- Job: the front foot of a welded steel stand that carries a cantilevered gantry arm. It joins the stand to a 20 mm aluminium base plate, which can be threaded.
- Datum: the base plate's near left corner; x right, y back.
- Welded on top: a 70 x 45 mm column tube centred at (145, 254), and a gusset, cut from tube, covering x 20 to 110, y 231.5 to 276.5. The column is closed at its top.
- An 8 mm pin in the plate at (34, 172), standing 11 mm proud, places the stand. Another foot sets its angle.
- Load: about 450 N down and 40 N m tipping towards +x.
- The stand is stress relieved, then coated. It must come off the pin again for service.
- Stay within x 0 to 205; the work area begins beyond.
- 200 a year.

The tipping load is small: about the right edge at x 186, the two screws at x 18 have a 168 mm lever and share under 250 N. Flatness and weldability matter more, so I use laser-cut S235 plate, 10 mm thick once faced.

Welding will bow it. The sole is therefore faced, and the pin hole reamed and the screw holes drilled, only after the stand is welded and stress relieved. The outline leaves 6 mm beyond the column's right face and 14 mm beyond the gusset's toe for the fillets. Seven M8 screws stand clear of the tubes, so a key reaches them.

The pin hole is reamed to 8.02 mm for a close slip fit. It must be plugged, and the sole and the jack threads masked, before the stand is coated: 0.06 mm of coating a side would leave 7.9 mm for the 8 mm pin. A stand this heavy won't lift straight off such a pin by hand, so three M8 threads along the front take jack screws. A 10 mm hole under the column lets the closed tube breathe in the furnace and the coating oven.

The model, in build123d:

```python
"""Near foot. The origin is on the sole, under the column's centre: (145, 254) from the base plate's near left corner. z points up."""

import math
from dataclasses import dataclass
from build123d import *

PITCH = {2: 0.4, 2.5: 0.45, 3: 0.5, 4: 0.7, 5: 0.8, 6: 1, 8: 1.25}
TAP_DRILL = {2: 1.6, 2.5: 2.05, 3: 2.5, 4: 3.3, 5: 4.2, 6: 5, 8: 6.8}
CLEARANCE = {2: 2.2, 2.5: 2.7, 3: 3.4, 4: 4.5, 5: 5.5, 6: 6.6, 8: 9}
COUNTERBORE = {3: 6, 4: 7.5, 5: 9.5, 6: 11}
SUNK_HEAD = 2.24  # ISO 10642: head over thread diameter
DRILL_POINT = 118
LEAD_IN = 0.5
REAM_STOCK, REAM_RUN_OUT, DOWEL_FIT = 0.2, 0.6, 0.02
UP = (0, 0, 1)
RIGHT = (1, 0, 0)
BACK = (0, 1, 0)


@dataclass(frozen=True)
class Holes:
    """Like holes, with their mouths `at` on a face that looks along `way`."""
    at: tuple
    way: tuple
    d: float
    depth: float
    through: bool = True
    screw: float = 0  # size of the screw that it takes
    thread: float = 0  # tapped depth
    pitch: float = 0
    recess: float = 0  # depth of the counterbore
    sunk: bool = False
    flat: bool = False  # a blind hole with a flat floor
    fit: bool = False  # reamed or bored, H7
    run_out: float = REAM_RUN_OUT  # of the drill, beyond a blind reamed hole


def tapped_through(size, at, way, depth, pitch=0):
    return Holes(tuple(at), way, size - pitch if pitch else TAP_DRILL[size], depth, True, size, depth, pitch or PITCH[size])


def clear(size, at, way, depth, recess=0, sunk=False):
    return Holes(tuple(at), way, CLEARANCE[size], depth, True, size, recess=recess, sunk=sunk)


def reamed(d, at, way, depth, through=True, press=False, run_out=REAM_RUN_OUT):
    """Holes for ISO 2338 m6 dowels: a press fit or a slip fit."""
    return Holes(tuple(at), way, d - DOWEL_FIT if press else d + DOWEL_FIT, depth, through, fit=True, run_out=run_out)


def point_of(d):
    return d / 2 / math.tan(math.radians(DRILL_POINT / 2))


def hole_form(h):
    """The room of one hole, from its mouth at the origin down."""
    r = h.d / 2
    if h.thread:
        mouth = [(SUNK_HEAD * h.screw / 2, 0), (h.screw / 2, (1 - SUNK_HEAD) * h.screw / 2)] if h.sunk else [(h.screw / 2, 0)]
        side = [*mouth, (h.screw / 2, -h.thread)] + ([] if h.through else [(r, -h.thread), (r, -h.depth)])
    elif h.recess:
        side = [(COUNTERBORE[h.screw] / 2, 0), (COUNTERBORE[h.screw] / 2, -h.recess), (r, -h.recess), (r, -h.depth)]
    elif h.sunk:
        side = [(SUNK_HEAD * h.screw / 2, 0), (r, r - SUNK_HEAD * h.screw / 2), (r, -h.depth)]
    elif h.fit and h.flat:
        side = [(r + LEAD_IN, 0), (r, -LEAD_IN), (r, -h.depth)]
    elif h.fit and not h.through:
        side = [(r, 0), (r, -h.depth), (r - REAM_STOCK / 2, -h.depth), (r - REAM_STOCK / 2, -h.depth - h.run_out)]
    else:
        side = [(r, 0), (r, -h.depth)]
    return turned([(0, 0), *side, (0, side[-1][1] - (0 if h.through or h.flat else point_of(2 * side[-1][0])))])


def drill(holes):
    """Cuts a table of holes into the part that is being built."""
    for h in holes.values():
        form = hole_form(h)
        with Locations(*[facing(p, h.way) for p in h.at]):
            add(form, mode=Mode.SUBTRACT)


def facing(point, way, x=None):
    return Plane(origin=point, z_dir=way, x_dir=x or (BACK if abs(way[0]) > 0.9 else RIGHT)).location


def outline(corners):
    """A closed sketch through (x, y) or (x, y, corner radius)."""
    with BuildSketch() as sketch:
        Polygon(*[c[:2] for c in corners], align=None)
        for x, y, radius in (c for c in corners if len(c) > 2):
            fillet(sketch.vertices().sort_by_distance((x, y, 0))[0], radius)
    return sketch.sketch


def turned(profile):
    """A solid of revolution about z, from (radius, z) corners."""
    with BuildPart() as part:
        revolve(Plane.XZ * outline(profile), Axis.Z)
    return part.part


def raised(corners, z0, z1, mode=Mode.ADD, plane=Plane.XY):
    extrude(plane.offset(z0) * outline(corners), amount=z1 - z0, dir=plane.z_dir, mode=mode)


def level(points, z):
    return [(x, y, z) for x, y in points]


def less(points, origin):
    return [(p[0] - origin[0], p[1] - origin[1], *p[2:]) for p in points]


BEAM_X = 145  # centre line of the stand
FOOT_T = 10
FOOT_PIN_D = 8
NEAR_COLUMN_Y = 254


@dataclass(frozen=True)
class Foot:
    """A foot as it lies on the base plate. Its jack screws lift the stand off the pins."""
    origin: tuple
    corners: list
    screws: list
    jacks: list
    pin: tuple
    slotted: bool = False

    @property
    def outline(self):
        return less(self.corners, self.origin)

    @property
    def holes(self):
        def on_top(points):
            return level(less(points, self.origin), FOOT_T)
        pin = on_top([self.pin])
        return {"vent": Holes(((0, 0, FOOT_T),), UP, 10, FOOT_T),  # opens the column's hollow
                "screws": clear(8, on_top(self.screws), UP, FOOT_T),
                "pin": Holes(tuple(pin), UP, FOOT_PIN_D - 0.5, FOOT_T) if self.slotted else reamed(FOOT_PIN_D, pin, UP, FOOT_T),
                "jacks": tapped_through(8, on_top(self.jacks), UP, FOOT_T)}


NEAR_FOOT = Foot((BEAM_X, NEAR_COLUMN_Y), [(6, 156), (104, 156), (186, 204), (186, 310), (85, 310), (60, 289), (6, 289)],
                 [(18, 214), (18, 171), (83, 171), (124, 185), (162, 208), (98, 297), (170, 297)], [(99, 172), (139, 193), (177, 217)], (34, 172))
corners = NEAR_FOOT.outline
thickness = FOOT_T
holes = NEAR_FOOT.holes

with BuildPart() as part:
    raised(corners, 0, thickness)
    drill(holes)

result = part.part
```
